When the robot's swinging track arm lands on a step, the edge pushes the belt inward. We want a strip behind each run of the belt for it to slide on. Each robot has four, so 160 a year.

Lengths are along the arm's straight edge from where the belt leaves the large pulley; heights are above that edge.
- Edge: 8 mm wide aluminium, with M4 threads at 67 and 201 mm.
- Belt: toothed polyurethane. Its tooth tips pass 6.3 mm up, and its guide ribs are 44 mm apart.
- Large pulley: radius 81.9 mm, axis at 0 mm, 73 mm below the edge.
- Small pulley: radius 34.1 mm, axis at 250 mm when slackest, 26.5 mm below.

The belt runs at up to 1.6 m/s, and a step can press with 700 N. Grit comes with it.

The belt should touch only when something pushes it, so the strip is 6 mm thick and leaves 0.3 mm under the teeth. Acetal slides on polyurethane without grease and mills easily from bar. It will wear in grit, and two screws change it once the belt over them is slackened and out of the way.

At 42 mm wide it fits between the guide ribs with 1 mm on each side. It overhangs the 8 mm edge, but the belt needs support over its full width.

The pulleys limit the length. From 42 to 226 mm the strip clears the large one by 2.4 mm and the small one by about 1.5 mm. That gives 184 mm.

Both ends drop to 2 mm over a 12 mm ramp, because a square end would catch the teeth, and the belt runs both ways. The M4 heads are countersunk for the same reason, and lie 1 mm below the sliding face. Flush would hold only while the strip is new: the steel heads would then stand proud by as much as has worn away, and catch the teeth. A strip must be changed before it has worn by that 1 mm.

The part in build123d (millimetres):

```python
"""Flipper skid: the strip on the arm's edge. x runs along the edge from the strip's end beside the large pulley, which is at 42 mm in the brief; z is the height above the edge."""

from types import SimpleNamespace as Sizes
from build123d import *

CLEARANCE = {2.5: 2.9, 3: 3.4, 4: 4.5, 5: 5.5, 6: 6.6, 8: 8.4}
SUNK_HEAD = 2.24  # ISO 10642, in diameters
LEAD_IN = 0.5
SKID = Sizes(start=42, long=184, wide=42, thick=6, screws=(25, 159), wear=1)  # wear: the screw heads lie so far below the sliding face
ADD = Mode.ADD
CUT = Mode.SUBTRACT
DOWN = (Align.CENTER, Align.CENTER, Align.MAX)
WAYS = {"+X": (1, 0, 0), "-X": (-1, 0, 0), "+Y": (0, 1, 0), "-Y": (0, -1, 0), "+Z": (0, 0, 1), "-Z": (0, 0, -1)}


def outline(*corners):
    """A polygon; a third number rounds that corner."""
    with BuildSketch() as s:
        Polygon(*[c[:2] for c in corners], align=None)
        for x, y, r in (c for c in corners if len(c) == 3):
            fillet(s.vertices().sort_by_distance((x, y, 0))[0], r)
    return s.sketch


def pad(sketch, a, b, plane=Plane.XY, mode=ADD):
    """Extrudes a sketch between two levels above a plane."""
    extrude(plane.offset(min(a, b)) * sketch, abs(b - a), dir=plane.z_dir, mode=mode)


def spots(points, level, way="+Z"):
    """Places on a face that looks that way; points are the other two coordinates, in the order x, y, z."""
    axis = "XYZ".index(way[1])
    return [Location(Plane((*p[:axis], level, *p[axis:]), x_dir=WAYS["+X" if axis else "+Y"], z_dir=WAYS[way])) for p in points]


def drilled(places, d, depth):
    with Locations(*places):
        Cylinder(d / 2, depth, align=DOWN, mode=CUT)


def seat(places, d, depth, lead=LEAD_IN):
    """A bore with a lead-in."""
    drilled(places, d, depth)
    with Locations(*places):
        Cone(d / 2, d / 2 + lead, lead, align=DOWN, mode=CUT)


def sunk(places, m, depth, below=0):
    """A countersunk hole, whose screw head lies so far below the face."""
    seat(places, CLEARANCE[m], depth, (SUNK_HEAD * m - CLEARANCE[m]) / 2 + below)


with BuildPart() as p:
    pad(outline((0, 0), (SKID.long, 0), (SKID.long, 2), (SKID.long - 12, SKID.thick), (12, SKID.thick), (0, 2)), -SKID.wide / 2, SKID.wide / 2, Plane.XZ)
    sunk(spots([(x, 0) for x in SKID.screws], SKID.thick), 4, SKID.thick, SKID.wear)

result = p.part
```
